The upper end of a 600 N gas spring, which helps to lift an aircraft's camera cradle, needs an anchor on a 12 mm aluminium bulkhead. Take the spring's pin axis as datum: it runs across the aircraft, 20 mm behind the bulkhead's rear face. The spring's eye is 9.6 mm wide, turns on an 8 mm shoulder screw with an M6 thread, and sits with its middle 14 mm to the right of the bulkhead strip's middle, seen from the front. That strip is about 27 mm wide and solid only from pin height upward. The spring pushes the anchor up and swings about 7 degrees in use. Twelve a year; vibration and damp air.

The plate has metal only above the pin, so the lug is an L: a foot 14 mm thick runs 46 mm up the bulkhead from the pin, and a short ear 16 mm high carries the thread at its lower end. It is 12 mm wide, which gives the shoulder screw's M6 thread its full 11 mm and leaves the eye beside the lug.

Two M5 screws sit 17 and 40 mm above the pin. The spring gives its 600 N when out; pressed in, a gas spring pushes up to about a third more, here 800 N. That push, 20 mm off the face, tips the foot about its top edge with 800 × 20 = 16,000 N mm. The lower screw is 29 mm from that edge, so it sees at most about 550 N, which is little for M5. When out, the spring leans about 5 degrees and also pulls the foot off the plate, but at 600 N the screw then sees only about 500 N.

The profile is one flat outline with three holes, so it is milled from 6061-T6, with 7 mm radii on the ear and 3 mm in the inner corner. At a dozen a year no casting or forging die pays.

The part in build123d (millimetres):

```python
"""Spring head lug.

The origin is on the cradle's pivot axis, midway across the mount; x is to the right as seen from the front, y aft, z up.
The spring's pin axis lies at y = 44, z = 190, and the middle of its eye at x = 134.
"""

import math
from dataclasses import dataclass, replace
from build123d import *

BULK_Y1 = 24
SPRING_X = 134
SPRING_HEAD = (44, 190)
HEAD_LUG_T = 14
CLEARANCE = {2.5: 2.9, 3: 3.4, 4: 4.5, 5: 5.5, 6: 6.6, 8: 9}
CAP, BUTTON, FLAT = "ISO4762", "ISO7380", "ISO10642"
HEADS = {CAP: {2.5: (4.5, 2.5, 2), 3: (5.5, 3, 2.5), 4: (7, 4, 3), 5: (8.5, 5, 4), 6: (10, 6, 5), 8: (13, 8, 6)},
         BUTTON: {3: (5.7, 1.65, 2), 4: (7.6, 2.2, 2.5), 8: (14, 4.4, 5)},
         FLAT: {3: (6.72, 1.86, 2), 4: (8.96, 2.48, 2.5), 5: (11.2, 3.1, 3)}}   # across, high, key
X = Vector(1, 0, 0)
Y = Vector(0, 1, 0)
CUT = Mode.SUBTRACT
UPRIGHT, HANGING = (Align.CENTER, Align.CENTER, Align.MIN), (Align.CENTER, Align.CENTER, Align.MAX)


@dataclass(frozen=True)
class Screws:
    """Screws of one size. A place is the middle of the head's bearing face, z pointing out; grip reaches to the tapped piece."""
    kind: str
    d: float
    length: float
    grip: float
    places: tuple
    sink: float = 0
    grade: str = ""   # the property class of an alloy steel screw; the others are stainless

    def at(self, *frames):
        return replace(self, places=tuple(frame * place for frame in frames for place in self.places))

    def both_sides(self):
        flip = lambda v: (-v.X, v.Y, v.Z)
        return replace(self, places=self.places + tuple(facing(flip(p.position), flip(Plane(p).z_dir)) for p in self.places))


def facing(spot, way):
    return Location(Plane(origin=spot, z_dir=way))


def screws(kind, d, length, grip, way, spots, sink=0, grade=""):
    return Screws(kind, d, length, grip, tuple(facing(spot, way) for spot in spots), sink, grade)


HEAD_LUG_SCREWS = screws(CAP, 5, 25, HEAD_LUG_T, Y, [(SPRING_X - 11, BULK_Y1 + HEAD_LUG_T, SPRING_HEAD[1] + dz) for dz in (17, 40)])


def side(x):
    return Plane.YZ.offset(x)


def outline(points, r=0):
    """A polygon. A third number at a corner is its radius or, if negative, its chamfer; r holds for the others."""
    spots, turns, edges = [Vector(*p[:2]) for p in points], [], []
    for k, p in enumerate(spots):
        size = points[k][2] if len(points[k]) > 2 else r
        a, b = (spots[k - 1] - p).normalized(), (spots[(k + 1) % len(spots)] - p).normalized()
        half = math.radians(a.get_angle(b)) / 2
        back = size / math.tan(half) if size > 0 else -size
        turns.append((p + a * back, p + (a + b).normalized() * (size / math.sin(half) - size) if size > 0 else None, p + b * back))
    for (start, middle, end), (onward, _, _) in zip(turns, turns[1:] + turns[:1]):
        if (end - start).length > 1e-6:
            edges.append(Edge.make_three_point_arc(start, middle, end) if middle is not None else Edge.make_line(start, end))
        if (onward - end).length > 1e-6:
            edges.append(Edge.make_line(end, onward))
    face = Face(Wire(edges))
    return face if face.normal_at().Z > 0 else -face


def shape(points, r=0, mode=Mode.ADD):
    add(outline(points, r), mode=mode)


def bores(places, d, depth, lead=0):
    """Holes from each place down its z, with a lead-in chamfer."""
    with Locations(*places):
        Cylinder(d / 2, depth, align=HANGING, mode=CUT)
        if lead:
            Cone(d / 2, d / 2 + lead, lead, align=HANGING, mode=CUT)


def clearance(*sets):
    for s in sets:
        across, high, _ = HEADS[s.kind][s.d]
        bores([p * Pos(0, 0, 0.5) for p in s.places], CLEARANCE[s.d], s.grip + 1)
        with Locations(*s.places):
            if s.kind == FLAT:
                Cone(s.d / 2, across / 2, high, align=HANGING, mode=CUT)
            if s.sink:
                Cylinder(across / 2 + 0.5, s.sink, align=UPRIGHT, mode=CUT)


y, z = SPRING_HEAD
with BuildPart() as part:
    with BuildSketch(side(SPRING_X - 17)):
        shape([(BULK_Y1, z - 8), (y + 8, z - 8, 7), (y + 8, z + 8, 7), (BULK_Y1 + HEAD_LUG_T, z + 8, 3), (BULK_Y1 + HEAD_LUG_T, z + 46), (BULK_Y1, z + 46)])
    extrude(amount=12)
    clearance(HEAD_LUG_SCREWS)
    bores([facing((SPRING_X - 5, y, z), X)], 6, 12)

result = part.part
```
